In a cryopump's cold head this tube joins a flange at room temperature to a copper station at 80 K, and should carry as little heat as possible between them. A displacer with a PTFE seal slides in its 80 mm bore; the floors of the two sockets that take its ends are 112 mm apart, the warm socket being 12 mm deep and the cold one 8 mm, both in hubs of 92 mm and bored to suit the tube. Helium inside swings between 0.7 and 2.1 MPa 72 times a minute and may reach 2.7 MPa, with vacuum outside; 300 a year.

Heat asks for a thin wall of a poor conductor, and pressure asks for strength. Stainless 304 offers both, and it can be brazed to copper.

With a 1.5 mm wall, 2.7 MPa gives 2.7 × 40 / 1.5 = 72 MPa around the tube, about a third of yield. The working swing of 1.4 MPa gives 37 MPa. The free length between sockets is 92 mm, so the heat leak is about 12.3 W/m·K × 384 mm² × 220 K / 92 mm = 11 W. A 3 mm wall would double it.

I turn the tube from thicker drawn tube, which gives a round and even wall. The bore is honed to 80 mm only after brazing, because the heat can distort it and the seal needs it straight. Ends are plain and square, and stand on the socket floors.

CAD program (build123d, mm):

```python
"""First tube."""

from build123d import *

MOUNT_Z = 444
BORE_1 = 80
TUBE_1 = 83
STATION_1_Z = 284
STATION_T = 12
FUNNEL_L = 6
SWEPT_L = 30
FLOOR_1 = STATION_1_Z + STATION_T + FUNNEL_L
CENTRE = [(0, 0)]


def boss(d, z0, z1, at=CENTRE, mode=Mode.ADD):
    with Locations(*[(x, y, (z0 + z1) / 2) for x, y in at]):
        Cylinder(d / 2, abs(z1 - z0), mode=mode)


def bore(d, z0, z1, at=CENTRE):
    boss(d, z0, z1, at, Mode.SUBTRACT)


outside = TUBE_1
inside = BORE_1
length = MOUNT_Z - FLOOR_1 - SWEPT_L

with BuildPart() as part:
    boss(outside, 0, length)
    if inside:
        bore(inside, 0, length)

result = part.part
```
